Each tail flap of a small model aircraft is moved through a lever that this part provides. The flap is soft foam, 5 mm thick, hinged along its top face; that hinge line is the datum. A pushrod of 0.9 mm steel wire, with a Z-shaped end, comes from a servo arm of 9 mm radius that swings ±34°, and should move the flap by ±25°, equally both ways. The air load on the flap comes to 6 N mm about the hinge. Foam is available from 3 mm behind the hinge line and may be slotted. Lost motion at the flap should stay near half a degree for this joint. Twenty a year.

The lever's height follows from the two swings: 9 sin 34° / sin 25° = 11.9, so the eye stands 12 mm above the hinge line. Straight above it, because any offset would make up and down unequal.

Plywood 1 mm thick takes glue and is stiff enough for the push, which is greatest at full throw: 6 / (12 cos 25°), or about 0.6 N. The laser cuts the outline, but the eye is drilled afterwards to 1 mm for a close fit on the wire. Its 0.1 mm of play is 0.1 / 12, or 0.5°, at the flap. Some 2 mm of wood surrounds the hole.

Soft foam needs a broad hold. A tongue 12 mm long starts 6 mm behind the hinge line and goes the full 5 mm through the flap, with 120 mm² of glued side faces. Shoulders ahead of it and behind it rest on the top face and set the height.

The model, in build123d:

```python
"""Horn. The origin lies on the hinge line, and the eye stands straight above it."""

from build123d import *

PLY_T = 1
TAIL_T = 5
HORN_H = 12
HORN_FROM = 6
HORN_L = 12
HORN_EYE_R = 2.5
HORN_HOLE = 1

rear, shoulder = HORN_FROM + HORN_L, 2
with BuildPart() as horn:
    with BuildSketch():
        with BuildLine():
            eye = CenterArc((0, HORN_H), HORN_EYE_R, 55, 140)
            Polyline(eye @ 1, (HORN_FROM - 2 * shoulder, 0), (HORN_FROM, 0), (HORN_FROM, -TAIL_T), (rear, -TAIL_T), (rear, 0), (rear + shoulder, 0), (rear + shoulder, shoulder / 2), eye @ 0)
        make_face()
        with Locations((0, HORN_H)):
            Circle(HORN_HOLE / 2, mode=Mode.SUBTRACT)
    extrude(amount=PLY_T / 2, both=True)

result = horn.part
```
